Lit marks on a drone's flanks help a spotter find it. Each of these marks is a pair of slanting bars in a dark side panel, and needs a lens to fill it and spread the light.

- The panel's wall is 1.5 mm thick. Its window is two round-ended slots, 5.2 x 1.6 mm, 3 mm apart along the craft, leaning 60 degrees from that line.
- Each side of the craft has two such windows, one leaning forward and one aft. One lens must serve all four.
- Inside, two ribs leave 5.5 mm of height round the window. They carry a light board whose face is 3.5 mm from the wall.
- The lens must not be pushed out through the wall, or let grit in.
- Sun, rain and knocks.
- 8,000 a year.

Opal polycarbonate spreads the light and bears knocks, and at 8,000 a year a small mould is the natural way.

The lens is a flange with the same two bars on both faces. Turned over, it leans the other way, so one piece fits all four windows. The bars on one face fill the slots flush, 1.5 mm long; those on the other lead the light in from the board and stop 1 mm short of it.

The flange, 7.6 x 5.4 x 1 mm, is glued to the wall's inside. It is larger than the window, so the lens can't be pushed out, and it seals the edge. Its 5.4 mm width just passes between the ribs.

Each bar is 5 x 1.4 mm at its root, which leaves 0.1 mm of play all round. A 4 degree taper helps it out of the mould and into the slot.

The part in CadQuery (millimetres):

```python
"""Bar lens."""

import cadquery as cq

PANEL_WALL = 1.5
LENS_BAR, LENS_PITCH, LENS_LEAN = (5, 1.4), 3, 60
LENS_TAPER = 4
LENS_FLANGE_L, LENS_FLANGE_W, LENS_FLANGE_T = 7.6, 5.4, 1  # seats on the wall's inside

flange = cq.Workplane("XY").box(LENS_FLANGE_L, LENS_FLANGE_W, LENS_FLANGE_T).edges("|Z").fillet(0.5)

bars = (
    cq.Workplane("XY")
    .workplane(offset=LENS_FLANGE_T / 2)
    .rarray(LENS_PITCH, 1, 2, 1)
    .slot2D(*LENS_BAR, angle=LENS_LEAN)
    .extrude(PANEL_WALL, taper=LENS_TAPER)
)

result = flange.union(bars).union(bars.mirror("XY"))
```
